Between two cross members of a tracked carrier's frame lies a floor with electrical units. This part ties the cross members together along one edge of that floor, 210 mm from the machine's centreline. The cross members are steel tubes 40 mm high with corners of 6 mm radius, and 316 mm between their facing sides; the floor sheet lies level with their undersides and reaches 5 mm beyond this part's centreline. It must carry one track's peak pull of 2.1 kN along its length, and a fitter's foot, 1 kN at mid-length. The units reach to 187 mm from the machine's centreline. It gets wet. 120 a year.

Both loads are small for a steel tube, so fit and price choose the section. I take 30 × 40 × 3 mm tube in S235, standing on its narrow side. Its 40 mm height matches the cross members, so top and bottom run flush and the floor sheet lies flat beneath it.

The foot gives 1,000 × 316 / 4 = 79 N m. With a section modulus of about 3,800 mm³ that is 21 MPa. The track's pull adds 2,100 / 370 = 6 MPa. S355 would bring nothing here.

The 30 mm width leaves 8 mm to the units and still covers the edge of the floor by 20 mm, so the tube forms a kerb beside them. A flat bar would do that too, but would bend sideways under a boot.

The ends are sawn square at 316 mm and welded all round to the cross members. These close them only in part: their rounded corners leave a groove at top and bottom, 0.8 mm wide at the tube's inner face and 6 mm at its outer. The weld must fill it to keep water out, and is ground flush underneath before the floor sheet goes on.

The model, in FreeCAD:

```python
"""Long stringer."""

import FreeCAD as App
import Part
from FreeCAD import Vector

TUBE_W, TUBE_H, WALL, TUBE_R = 50, 40, 3, 4.5  # beams, sills and rim; cross members are as wide and high, but have a wall of 5 and corners of 6
POST_T = 30  # posts and stringers are 50 x 30 and 40 x 30
BAY_X = (240, 800)
CROSS_XS = (-101, BAY_X[0] + TUBE_W / 2, 533)
STRINGER_LS = [b - a - TUBE_W for a, b in zip(CROSS_XS, CROSS_XS[1:])]


def rounded_bar(width, height, length, radius):
    """A solid bar along X about its middle, with its long edges rounded."""
    bar = Part.makeBox(length, width, height, Vector(-length / 2, -width / 2, -height / 2))
    long_edges = [e for e in bar.Edges if abs(e.CenterOfMass.x) < 0.001]
    return bar.makeFillet(radius, long_edges)


def sawn_tube(width, height, length, wall=WALL, radius=TUBE_R):
    """A welded steel hollow section along X about its middle."""
    outside = rounded_bar(width, height, length, radius)
    inside = rounded_bar(width - 2 * wall, height - 2 * wall, length, radius - wall)
    return outside.cut(inside)


result = sawn_tube(POST_T, TUBE_H, STRINGER_LS[0])
Part.show(result)
```
